Design the larger sounding tube of an angklung, tuned to D5 (587.3 Hz) within 10 cents. It hangs loosely and sounds when its lower end strikes a slit. We need ten a year, all of traditional make.

Heights are from the axis of the base tube below, which is 28 mm across with a 3 mm wall:

- The slit in the base tube's top is 37 mm long and 8 mm wide. The tube must swing 3 mm between its ends.
- It hangs on a crosspiece 3 mm thick and 8 mm high, with a notch 6 mm wide and 3 mm deep in its top edge. The notch's floor is 292.3 mm up, 1.8 mm ahead of the slit's rear end. The tube must not jump out of the notch.
- The tip may reach 400 mm.

Blows are estimated at 59 N, about 7 mm below the roots of whatever strikes.

The slit less the swing gives the diameter: 37 - 3 = 34 mm. I make the tube from one length of bamboo culm with a 3 mm wall, closed by its node, whose underside is 18 mm up.

Below the node two strips of wall remain as tines, 6 mm wide and 13 mm long. A blow puts 59 N x 7 mm on a 6 x 3 mm section, about 46 MPa, under half of what bamboo bears. Their roots have a 1 mm radius.

A quarter wave is 343 / (4 x 587.3) = 146 mm. The mouth lies 134 mm over the node's underside, which leaves 130 mm of air above the node; the cut-away end adds the rest. A tongue 17.5 mm deep runs on to 370 mm over the same underside and tunes the wood. Culms differ, so tongue and tip are trimmed by hand against a tuner.

The eye is 10 x 7 mm. The crosspiece enters flat and is turned upright. At the notch 5 mm of it remain, so the tube lifts only 2 mm and can't leave a 3 mm notch.

CAD program (CadQuery, mm):

```python
"""Long tube D5."""

import math
import cadquery as cq

DRILL_CONE = math.tan(math.radians(90 - 118 / 2))  # height of a drill's point over its radius
BAR_Z = 426
BAR_SLOPE = 9
PITCH, FIRST_X, AXIS_Z = 55, -312, 200
CLIP_EAR = 13.5
PER_SIZE = 4
LONG_TUBE_D = (34, 31, 28)
SHORT_TUBE_D = (28, 25, 23)
CULM_WALL = 3
LONG_TOP, LONG_STEP, SHORT_TOP, SHORT_STEP = 388, 11, 256, 8
LOWER_CROSS_Z, LOWER_CROSS_STEP, CROSS_OVER_CLIP = 193, 7, 18
CROSS_H = 8
NOTCH_DEPTH = 3
EYE_W, EYE_H = 10, 7  # the crosspiece goes in flat and is turned upright; the tube then lifts by 2 at most, and stays in its notch
MOUTH_R = 40  # the cut from the side
NODE_Z, NODE_H, NODE_INSET, NODE_RAMP = 18, 8, 0.5, 1  # the node's ridge is pared to a band, clear of the tines' roots
NODE_T = 4  # the culm's own node, at its middle; its upper face is a drill's cone
TINE_W, TINE_L, TINE_ROOT_R, TINE_CHAMFER = 6, 13, 1, 0.5  # a tine is the culm's whole wall, and strikes with its hard skin
LONG_MOUTH = (134, 125.5, 118, 110.5, 104.5, 98, 92, 86.5, 81, 76, 71, 67)
SHORT_MOUTH = (63, 58.5, 54.5, 51, 48, 45, 42, 39, 37, 34.5, 32, 30.5)
LONG_TONGUE = (17.5, 17.7, 17.8, 17.8, 17.6, 17.6, 17.5, 17.3, 16.9, 16.7, 16.4, 16.1)
SHORT_TONGUE = (15.6, 15.6, 15.5, 15.3, 15, 14.8, 14.5, 14.2, 13.8, 13.4, 13, 12.5)


def station_x(k):
    return FIRST_X + k * PITCH


def bar_z(x):
    return BAR_Z - x * math.tan(math.radians(BAR_SLOPE))


def clip_z(k):
    return bar_z(station_x(k) + CLIP_EAR)


def tube_d(k, long):
    return (LONG_TUBE_D if long else SHORT_TUBE_D)[k // PER_SIZE]


def cross_z(k, long):
    """The middle of the crosspiece that carries the long or the short tube."""
    return clip_z(k) + CROSS_OVER_CLIP - AXIS_Z if long else LOWER_CROSS_Z - k * LOWER_CROSS_STEP


def notch_z(k, long):
    return cross_z(k, long) + CROSS_H / 2 - NOTCH_DEPTH


def tube_sizes(k, long):
    """Diameter; the heights of tip, mouth and eye over the node's underside; and the depth of the tongue."""
    top = LONG_TOP - k * LONG_STEP if long else SHORT_TOP - k * SHORT_STEP
    mouth, tongue = (LONG_MOUTH[k], LONG_TONGUE[k]) if long else (SHORT_MOUTH[k], SHORT_TONGUE[k])
    return tube_d(k, long), top - NODE_Z, mouth, notch_z(k, long) - EYE_H / 2 - NODE_Z, tongue


def turned(outline):
    """A solid of revolution about Z through (radius, z) corners."""
    return cq.Workplane("XZ").polyline(outline).close().revolve(360, (0, 0, 0), (0, 1, 0))


def mouth_rise(cut):
    """From the lip of the mouth up to where the tongue's edge runs straight, for a cut of that depth."""
    return math.sqrt(MOUTH_R**2 - (MOUTH_R - cut) ** 2)


def foot_outline(d):
    """Radius and z from the tines' tips up over the pared node; z = 0 is the node's underside."""
    skin, band = d / 2, d / 2 - NODE_INSET
    return [(skin - TINE_CHAMFER, -TINE_L), (skin, TINE_CHAMFER - TINE_L), (skin, NODE_T - NODE_RAMP), (band, NODE_T), (band, NODE_H - NODE_RAMP), (skin, NODE_H)]


k = 0
long = True

d, length, mouth, eye, tongue = tube_sizes(k, long)
bore = d / 2 - CULM_WALL
tube = turned([(0, -TINE_L), *foot_outline(d), (d / 2, length), (bore, length), (bore, NODE_T + bore * DRILL_CONE), (0, NODE_T)])

hollow = (
    cq.Workplane("XZ")
    .moveTo(0, -TINE_L)
    .lineTo(bore, -TINE_L)
    .lineTo(bore, -TINE_ROOT_R)
    .tangentArcPoint((bore - TINE_ROOT_R, 0), relative=False)
    .lineTo(0, 0)
    .close()
    .revolve(360, (0, 0, 0), (0, 1, 0))
)

mouth_y, mouth_z = d / 2 - tongue - MOUTH_R, mouth + mouth_rise(d - tongue)
mouth_cut = (
    cq.Workplane("YZ")
    .moveTo(mouth_y - MOUTH_R, mouth_z)
    .threePointArc((mouth_y, mouth_z - MOUTH_R), (mouth_y + MOUTH_R, mouth_z))
    .lineTo(mouth_y + MOUTH_R, mouth_z + length)
    .lineTo(mouth_y - MOUTH_R, mouth_z + length)
    .close()
    .extrude(d, both=True)
)

tine_sides = (
    cq.Workplane("XZ")
    .pushPoints([(s * (TINE_W + d) / 2, -TINE_L) for s in (-1, 1)])
    .rect(d, 2 * TINE_L)
    .extrude(d, both=True)
)

eye_cut = cq.Workplane("XZ").center(0, eye).slot2D(EYE_W, EYE_H).extrude(-d)

result = tube.cut(hollow).cut(mouth_cut).cut(tine_sides).cut(eye_cut)
```
